This plate closes the top of a teaching robot's base drum and carries the hub on which the whole arm turns. Sizes are from the base axis and the plate's underside.
- Drum below: 159 mm outside, 128 mm bore, with six M5 threads on a 140 mm circle, the first at 0°.
- Bearing hub: a 61.95 mm spigot comes up through the plate. Its 90 mm flange bears on the underside and has four M4 threads on a 78 mm circle, the first at 45°.
- A fixed gear, 122 mm across, lies on top; its M4 screws reach down to the hub's flange.
- A pinion runs round that gear. It sweeps radii from 59 to 85 mm, 0.5 mm above the plate, and always stops short of the post below.
- A steel stop post, 8 mm across and 20 long, stands 12 mm proud at radius 76 mm and 270°. It takes 300 N, 7.5 mm above the plate.
- 300 a year.

The stop post settles the thickness. It is 20 mm long and stands 12 proud, which leaves 8 mm to press into the plate. With 300 N acting 7.5 mm up, the pressure at the hole's edge is about 300 / (8 × 8) + 6 × 300 × 11.5 / (8 × 8²) ≈ 45 MPa, far below the yield of 6061.

The outside is 170 mm, so 5 mm of metal remains beyond the post. The pinion passes over the drum's screws with 0.5 mm to spare, so all six M5 holes are countersunk and their heads lie below the surface. The four M4 holes are plain, because those screws have their heads in the gear.

A flat disc with round holes suits laser cutting. The laser does not hold the hub's fit, so the 62 mm seat is bored afterwards, and the other holes are drilled in a jig. The post's hole is also reamed, to 7.98 mm, because a drilled hole comes out too wide to grip the post. The plate is then anodised.

The model, in FreeCAD:

```python
"""Top plate."""

import math
import FreeCAD as App
import Part
from FreeCAD import Vector

CLEAR = {4: 4.5, 5: 5.5}
SINK = 2.24  # head of an ISO 10642 screw, in diameters
DOWN = Vector(0, 0, -1)


def sin(degrees):
    return math.sin(math.radians(degrees))


def cos(degrees):
    return math.cos(math.radians(degrees))


def polar(radius, angle, z=0):
    return Vector(radius * cos(angle), radius * sin(angle), z)


def circle_of(count, radius, first=0, z=0):
    return [polar(radius, first + 360 * k / count, z) for k in range(count)]


def countersunk(at, size, depth):
    head = SINK * size / 2
    hole = Part.makeCylinder(CLEAR[size] / 2, depth, at, DOWN)
    return hole.fuse(Part.makeCone(head, 0, head, at, DOWN))


PRESS = 0.02
TOP_D, TOP_T = 170, 8
TOP_SCREWS = circle_of(6, 70, z=TOP_T)
POST_R = 76
POST_D = 8
GEAR_SCREWS = circle_of(4, 39, 45, z=TOP_T)
HUB_D = 62
TOP_HOLES = [
    *[countersunk(spot, 5, TOP_T) for spot in TOP_SCREWS],
    *[Part.makeCylinder(CLEAR[4] / 2, TOP_T, spot, DOWN) for spot in GEAR_SCREWS],
    Part.makeCylinder((POST_D - PRESS) / 2, TOP_T, Vector(0, -POST_R, TOP_T), DOWN),
]


def washer(outside, bore, thickness):
    ring = Part.makeCylinder(outside / 2, thickness)
    return ring.cut(Part.makeCylinder(bore / 2, thickness))


plate = washer(TOP_D, HUB_D, TOP_T)
for hole in TOP_HOLES:
    plate = plate.cut(hole)

result = plate.removeSplitter()
Part.show(result)
```
